- Swings a vial between its tray and a needle; turns under a fixed boom.
- Datum: motor shaft axis; x toward the vial; depths from the boom's underside.
- Shaft: 6 mm with a 0.5 mm flat, 10 mm deep.
- Other vials' caps pass at depth 14.
- A 4 mm stop pin, 8 mm deep, stands 29.24 mm behind the axis and must stop the arm 160 degrees to either side.
- Two fingers, 6 mm wide and 0.8 mm thick, hang from M2 screws at depth 6. The fixed one's inner face is at x 76.75. The other's is at x 63.25 and closes by up to 2.8 mm.
- Its actuator, 8 x 8 x 24 mm, has its front at x 57 and pushes with 8 N.
- The 0.8 mm needle descends through the arm near x 71.
- 1,500 a year.

The stop pin fixes the arm's width. At 160 degrees its side must touch the pin, so the half width is 29.24 x sin 20° - 2 = 8 mm, and the arm is 16 mm wide. It is 10 mm high, which leaves 1 mm under the boom and 3 mm over the caps.

I mill it from aluminium 6061. A window, 14.75 x 12 mm, goes right through near the tip; the needle and the moving finger share it. The 2 mm rails beside it carry the grip: 8 N at mid-cap, 10.75 mm below their middle, gives 86 N mm, and 86 / (2 x 2 x 10² / 6) = 1.3 N/mm².

Behind the window an 8 mm wide pocket takes the actuator, clamped by a set screw through the 4 mm side wall. The pocket is 3 mm longer than the actuator at the rear, so the cutter's round corners stay clear of it. It ends before the place where the pin strikes, which is solid.

A second set screw, from the short end, bears on the shaft's flat.

The model, in CadQuery:

```python
"""Gripper arm. Origin: on the shaft's axis, in the arm's underside (depth 11); z points up, and the vial lies toward -x."""

import cadquery as cq

ARM_L = 70
ARM_W = 16
ARM_H = 10
JAW = 6.75


def pocket(z, u, width, depth, r):
    return (
        cq.Workplane("XY", origin=(sum(u) / 2, 0, z))
        .rect(u[1] - u[0], width)
        .extrude(depth)
        .edges("|Z")
        .fillet(r)
    )


ARM_END = -ARM_L - JAW
ARM_WINDOW, ARM_POCKET, ACTUATOR_X = (ARM_END + 4, -58), (-64, -30), (-57, -33)

arm = (
    cq.Workplane("XY", origin=(ARM_END, 0, 0))
    .box(8.5 - ARM_END, ARM_W, ARM_H, centered=(False, True, False))
    .cut(cq.Workplane("XY").circle(6 / 2).extrude(ARM_H))
    .cut(cq.Workplane("YZ", origin=(0, 0, ARM_H / 2)).circle(3 / 2).extrude(10))
    .cut(pocket(0, ARM_WINDOW, 12, ARM_H, 2.2))  # the needle passes here
    .cut(pocket(1, ARM_POCKET, 8, ARM_H, 2.2))
    .cut(cq.Workplane("YZ", origin=(ARM_END, 0, ARM_H / 2)).circle(2 / 2).extrude(5))
    .cut(
        cq.Workplane("XZ", origin=(sum(ACTUATOR_X) / 2, 0, ARM_H / 2))
        .circle(3 / 2)
        .extrude(-ARM_W)
    )
)

result = arm
```
